The drum of a motorised tether reel turns on this shaft. Positions in mm from the reel's middle, right positive.

- Ball bearings, bore 17, 10 wide: 158 to 168 at both ends. The left one may be pressed on. The right one comes off by hand with the side plate.
- Drum hubs, bore 20, each with a 5 mm cross pin, at ±112.
- Slip ring, bore 20: −133 to −117.
- Belt pulley for the cable-laying gear, bore 20, 6 mm keyway: −156 to −134.
- One-way clutch, bore 20, 14 long, centred at 137. It takes a low 6 × 4 key that needs a 2.5 deep seat, and must be held endways.

The clutch brings up to 50 N m when the motor's brake holds, and its belt then pulls sideways with 1,310 N. If the motor fails, someone must wind the drum from the right end with a 10 mm hexagon key. Damp surroundings; 200 a year.

Every part between the bearings has a 20 mm bore, so the shaft is 20 mm bright bar in stainless 303, left as drawn over most of its length. The ends are turned to journals 10 mm long.

The journals differ on purpose. The left one is 17.01 mm for a press fit, the right one 16.98 so that its bearing slides.

At the clutch there is a square-ended keyseat 2.5 mm deep, with a circlip groove on each side. The laying gear's pulley gets an ordinary 6 mm keyseat. Two 5 mm cross holes take the hubs' pins. There 50 N m gives about 40 MPa in torsion. The belt's pull bends the shaft to about 47 MPa at the clutch.

The right end has a hexagon socket, 12 mm deep, for winding by hand. Its corners leave 2.7 mm of wall in the journal.

The model, in CadQuery:

```python
"""Drum shaft. The left journal is pressed in; the right one slides, so that the right plate goes on and comes off by hand."""

import math

import cadquery as cq

SIDES = (1, -1)
KEYSEAT_DEPTH = {2: 1.2, 3: 1.8, 4: 2.5, 5: 3, 6: 3.5}
LEAD_IN = 0.4
REEL_X = 166
DRUM_PIN_X = 112
CRANK_SOCKET = (10, 12)
FREEWHEEL = (20, 47, 14)
LOW_KEY = (6, 4, 2.5, 1.6)
WIND_BELT_X = -149
DRIVE_BELT_X = 137


def key_floor(width, shaft):
    return shaft / 2 - KEYSEAT_DEPTH[width]


def key_seat(width, shaft, z, length):
    """A shaft's keyseat toward +x, with its middle at z."""
    return cq.Workplane("YZ", origin=(key_floor(width, shaft), 0, z)).slot2D(length, width, 90).extrude(shaft)


def square_key_seat(width, shaft, z, length, deep):
    """The seat of a square-ended key, which bears over its whole length."""
    run_out, floor = 1.6, shaft / 2 - deep
    return (
        cq.Workplane("YZ", origin=(floor, 0, z))
        .rect(width, length + 2 * run_out)
        .extrude(shaft)
        .edges("|X")
        .fillet(run_out)
    )


def ring_groove(d, z):
    """A groove round a shaft, down to the diameter d."""
    return cq.Workplane("XY", origin=(0, 0, z[0])).circle(d).circle(d / 2).extrude(z[1] - z[0])


def hex_socket(z, across, depth):
    return cq.Workplane("XY", origin=(0, 0, z)).polygon(6, across / math.cos(math.pi / 6)).extrude(-depth)


DRUM_END, HOUSING_T = REEL_X + 2, 8
WIND_KEY = (WIND_BELT_X + 4, 16)
DRIVE_KEY = (DRIVE_BELT_X, FREEWHEEL[2])
FREEWHEEL_GROOVES = [sorted(DRIVE_BELT_X + s * (FREEWHEEL[2] / 2 + past) for past in (0, 1.3)) for s in (-1, 1)]  # DIN 471

shoulder, (across, deep) = REEL_X - HOUSING_T - 0.1, CRANK_SOCKET
journal = DRUM_END - shoulder
shaft = (
    cq.Workplane("XY", origin=(0, 0, -shoulder))
    .circle(20 / 2)
    .extrude(2 * shoulder)
    .edges("%CIRCLE")
    .chamfer(LEAD_IN)
)
left = cq.Workplane("XY", origin=(0, 0, -DRUM_END)).circle(17.01 / 2).extrude(journal).faces("<Z").edges().chamfer(LEAD_IN)
right = cq.Workplane("XY", origin=(0, 0, shoulder)).circle(16.98 / 2).extrude(journal).faces(">Z").edges().chamfer(LEAD_IN)
shaft = shaft.union(left).union(right)

shaft = shaft.cut(key_seat(6, 20, *WIND_KEY))
shaft = shaft.cut(square_key_seat(LOW_KEY[0], FREEWHEEL[0], *DRIVE_KEY, deep=LOW_KEY[2]))
for groove in FREEWHEEL_GROOVES:
    shaft = shaft.cut(ring_groove(19, groove))
shaft = shaft.cut(
    cq.Workplane("XZ").pushPoints([(0, s * DRUM_PIN_X) for s in SIDES]).circle(5 / 2).extrude(20, both=True)
)

# winding in by hand: the socket takes a crank or a 10 mm hexagon key, ISO 2936
shaft = shaft.cut(hex_socket(DRUM_END, across + 0.1, deep))
shaft = shaft.cut(cq.Workplane("XY", origin=(0, 0, DRUM_END)).circle((across + 0.3) / 2).extrude(-(deep + 3)))

result = shaft
```
